We need the belly shell of a 15 kg survey drone, 200 a year. Measure y aft from the nose, x from the centre line, z from the flat seam with the upper shell.

- It runs back to y 1155 and meets the wing roots at x ±250, where the section runs from y 270 to 725.
- 3 mm frames back it at y 100, 196, 498.5, 631.5, 833.5 and 960. So do 3 mm longerons at x ±96.5, from y 165 to 832, and 3 mm webs at y 310 and 360, from the longerons out to the wing roots, and at x ±24.6, from y 835 to 958.
- Equipment reaches down to z −78 near y 510.
- Hatch recesses: 172 × 284 at y 347, 146 × 312 at y 665.
- Leg sockets 36 × 46 at (±188, 335); tail-leg sheath 11.3 × 37.8 at y 854.
- Controller base 40 × 104 at y 1030.
- Pitot tube, 4 mm, at z −5; 12 mm stop button at (−30, 150); key access to screws at (±239, 404.5).

Air load is 570 Pa, in rain and full sun. All tooling for the aircraft must stay cheap.

The shell is large, thin and doubly curved, and only 200 are needed, so I vacuum-form it in ABS and paint it. An injection mould over a metre long would cost too much.

The wall is 0.8 mm. That is thin for 570 Pa, but the frames, longerons and webs carry the shape. The belly is deepest, about 90 mm, near y 340, and still clears the equipment at y 510. At the nose the section would stand upright only 1.2 mm beyond the seam, outside the shell. At the shell's edge it already leans by about 3°, which gives the forming tool draft.

The larger openings are routed afterwards. The sockets and the sheath get 0.1 mm a side for glue, the controller's base 0.5 mm. Only 20 mm of skin remains between the two hatch recesses, and 14 mm between the rear one and the tail leg. Both strips lie over a frame, which backs them. The round holes are drilled in a jig: 4.2 mm for the pitot tube, 12.2 for the button and 8 for each key.

The part in FreeCAD (millimetres):

```python
"""Lower body skin."""

import math
import FreeCAD as App
import Part
from FreeCAD import Vector

GLUE, SEAM = 0.1, 0.08  # a bond line, and half of that between two skins
BODY_WALL = 0.8
PLY = 3
SINK = 1.2  # a skin's nose stands upright this far past the seam, which gives it draft
ROOT_X, ROOT_LE, ROOT_TE = 250, 270, 725
WING_SWEEPS = (31.7, 23.7)  # leading and trailing edge
CURVED = 0.74  # share of the chord that is curved; a straight wedge follows
STATIONS = (0, 0, 0.1, 0.3, 0.6, 1)  # control points of a section, as shares of its curved part
WEDGE = 0.096  # slope of each side toward the trailing edge
WING_FOIL = {1: (0.033, 0.075, 0.125, WEDGE), -1: (0.026, 0.030, 0.026, WEDGE)}  # reflexed, 11% thick: three heights and the wedge
HULL_END, HULL_EDGE, SKIN_END = 1165, 255, 1155
NOSE_X = (0, 65, 125, 130, 145, 195, 225, HULL_EDGE)
NOSE_Y = (6, 6, 160, 155, 200)  # three more follow in hull_surface, on the wing's leading edge
TAIL_X = (0, 70, 92, 60, 46, 70, 225, HULL_EDGE)
HUMP = (1, 1, 0.84, 0.38, 0, 0, 0, 0)  # how much of the spine's height each has
TAPER_FROM, TAPER = 400, (0, 0, 0.3, 0.56, 1)  # how the sections pass from NOSE_X to TAIL_X
SPINE = {1: (24, 44, 134), -1: (33, 72, 112)}  # control heights of back and belly
CONE_Y, CONE_H, CONE_END_H = 700, 68, 28.5  # where the straight tail cone begins, and its half heights
FLANK = 0.00011  # how fast the wing's fillet fades into the cone
TAIL_FRAME_Y = 833.5
BATTERY_Y = 347
EQUIPMENT_Y = 665
BATTERY_BAY, EQUIPMENT_BAY = (150, 262), (124, 290)  # clear openings in the belly
HATCH_LAND = 11
PIN_Y = 400
PIN_NECK = 5
LOCK_SIDE = 16
KEY_HOLE_D = 8
LOCK_X, COTTER_Y = ROOT_X - PLY - LOCK_SIDE / 2, PIN_NECK / 2 + 2.05  # the M4 lock screw crosses the pin's neck like a cotter
LEG_T = 5
LEG_FLANGE = 36
LEG_FLANGE_W = 44
MAIN_LEG_AT = (170, 335, -27)
TAIL_LEG_AT = (0, 854, -21)
TAIL_LEG_PLAY = 0.3
TAIL_SOCKET_WALL = 3
LEG_SOCKET_W = LEG_FLANGE_W + 2
LEG_SOCKET_R = 1.8
PITOT_D = 4
PITOT_Z = -5
BUTTON_AT = (-30, 150)  # under the nose, clear of all five propellers
ESC_Y = 1030
ESC_PLATE = (40, 104, 2)


def tan(degrees):
    return math.tan(math.radians(degrees))


def bezier(values, t):
    n = len(values) - 1
    return sum(math.comb(n, i) * t**i * (1 - t) ** (n - i) * v for i, v in enumerate(values))


def wing_chord(s):
    """Leading edge and chord at s."""
    le, te = ROOT_LE + s * tan(WING_SWEEPS[0]), ROOT_TE + s * tan(WING_SWEEPS[1])
    return le, te - le


def foil_heights(chord, shape, sink=SINK):
    """Control heights of one side of a section; the last two lead into its wedge."""
    *heights, wedge = shape
    return [-sink, *(chord * h for h in heights), *(chord * wedge * (1 - CURVED * k) for k in STATIONS[-2:])]


def foil_height(chord, shape, share):
    if share >= CURVED:
        return chord * shape[-1] * (1 - share)
    return bezier(foil_heights(chord, shape), math.sqrt(max(share, 0) / CURVED))


def smooth(points):
    curve = Part.BSplineCurve()
    curve.interpolate(Points=points, Parameters=[float(i) for i in range(len(points))])
    return curve.toShape()


def straight(*points):
    return [Part.LineSegment(a, b).toShape() for a, b in zip(points, points[1:])]


def hull_surface(u, t, side):
    """A point of the body's back (1) or belly (-1): u runs from the spine (0) to the wing root (1), t from the nose to the tail."""
    across = abs(u)
    front = bezier([*NOSE_Y, *(wing_chord(x - ROOT_X)[0] for x in NOSE_X[-3:])], across)
    station = HULL_END * t * t
    y = station + front * (1 - t * t)
    taper = bezier(TAPER, max(y - TAPER_FROM, 0) / (HULL_END - TAPER_FROM))
    x = bezier(NOSE_X, across) * (1 - taper) + bezier(TAIL_X, across) * taper
    te = sum(wing_chord(x - ROOT_X))
    wing = foil_height(te - front, WING_FOIL[side], (y - front) / (te - front)) - FLANK * max(y - te, 0) ** 2
    slope = (CONE_H - CONE_END_H) / (HULL_END - CONE_Y)
    controls = [-SINK, *SPINE[side], CONE_H + slope * CONE_Y * (1 - STATIONS[-2]), CONE_H]
    spine = bezier(controls, math.sqrt(station / CONE_Y)) if station < CONE_Y else CONE_H - slope * (station - CONE_Y)
    hump = bezier(HUMP, across)
    return Vector(math.copysign(x, u), y, side * (hump * spine + (1 - hump) * wing))


def hull_point(u, t, side, depth):
    """The point depth under the surface, and the way out."""
    here, step = hull_surface(u, t, side), 1e-4
    along_u = hull_surface(u + step, t, side) - hull_surface(u - step, t, side)
    along_t = hull_surface(u, t + step, side) - here
    out = along_u.cross(along_t).normalize() * side
    return here - out * depth, out


def hull_at(x, y, side, depth=0.0):
    """The point of the back or belly above (x, y), depth under its surface, and the way out."""
    u, t = abs(x) / HULL_EDGE, math.sqrt(y / HULL_END)
    for _ in range(20):
        here, out = hull_point(u, t, side, depth)
        dx, dy = abs(x) - here.x, y - here.y
        if math.hypot(dx, dy) < 1e-3:
            break
        a, b = ((hull_point(u + du, t + dt, side, depth)[0] - here) * 1000 for du, dt in ((1e-3, 0), (0, 1e-3)))
        area = a.x * b.y - a.y * b.x
        u += max(-0.1, min(0.1, (dx * b.y - dy * b.x) / area))
        t = max(t / 2, t + (a.x * dy - a.y * dx) / area)
    return Vector(x, y, here.z), Vector(math.copysign(1, x) * out.x, out.y, out.z)


def hull_loft(side, depth):
    """The back or belly as a solid, depth under its skin, closed well beyond the seam."""
    wires = []
    for i in range(-20, 21):
        line = [hull_point(i / 20, j / 40, side, depth)[0] for j in range(41)]
        if abs(i) == 20:
            line = [Vector(math.copysign(HULL_EDGE, i), p.y, p.z) for p in line]
        floor = [Vector(p.x, p.y, -side * (120 + depth)) for p in (line[-1], line[0])]
        wires.append(Part.Wire([smooth(line), *straight(line[-1], *floor, line[0])]))
    return Part.makeLoft(wires, True, False, False, 8)


TAIL_SOCKET = (LEG_T + TAIL_LEG_PLAY + 2 * TAIL_SOCKET_WALL, 2 * (TAIL_LEG_AT[1] - TAIL_FRAME_Y - PLY / 2 - GLUE), TAIL_SOCKET_WALL)  # its sheath in plan, and the corners' radius
BAYS = {"battery": (BATTERY_Y, BATTERY_BAY), "equipment": (EQUIPMENT_Y, EQUIPMENT_BAY)}


def under(x, y, width, length, radius):
    """All that lies under a rounded rectangle in plan, centred on (x, y)."""
    box = Part.makeBox(width, length, 110, Vector(x - width / 2, y - length / 2, -110))
    return box.makeFillet(radius, [e for e in box.Edges if e.BoundBox.ZLength > 1])


def bore(origin, out, d, reach=4):
    """A hole through a skin, along its normal."""
    return Part.makeCylinder(d / 2, 2 * reach, origin - out * reach, out)


def belly_openings():
    """All that is routed out of the lower body skin."""
    openings = []
    for y, (width, length) in BAYS.values():
        openings.append(under(0, y, width + 2 * HATCH_LAND, length + 2 * HATCH_LAND, 6 + HATCH_LAND))
    leg_x = MAIN_LEG_AT[0] + LEG_FLANGE / 2
    for x in (leg_x, -leg_x):
        openings.append(under(x, MAIN_LEG_AT[1], LEG_FLANGE + 2 * GLUE, LEG_SOCKET_W + 2 * GLUE, LEG_SOCKET_R + GLUE))
    openings.append(under(*TAIL_LEG_AT[:2], TAIL_SOCKET[0] + 2 * GLUE, TAIL_SOCKET[1] + 2 * GLUE, TAIL_SOCKET[2] + GLUE))
    openings.append(under(0, ESC_Y, ESC_PLATE[0] + 1, ESC_PLATE[1] + 1, 3.5))
    return openings


PITOT_HOLE = (Vector(0, NOSE_Y[0] + 1.5, PITOT_Z), Vector(0, -1, 0))


def body_skin_holes():
    """Origin, direction and diameter of each hole that is drilled in the skin."""
    keys = [hull_at(x, PIN_Y + COTTER_Y, -1)[0] for x in (-LOCK_X, LOCK_X)]
    return [(*PITOT_HOLE, PITOT_D + 0.2), (*hull_at(*BUTTON_AT, -1), 12.2), *((key, Vector(0, 0, -1), KEY_HOLE_D) for key in keys)]


block = Part.makeBox(2 * (ROOT_X - 0.2), SKIN_END + 10, 110 - SEAM, Vector(-ROOT_X + 0.2, -10, -110))
skin = hull_loft(-1, 0).common(block)
skin = skin.cut(hull_loft(-1, BODY_WALL))
skin = skin.cut([bore(*hole) for hole in body_skin_holes()])
skin = skin.cut(belly_openings())

result = skin
Part.show(result)
```
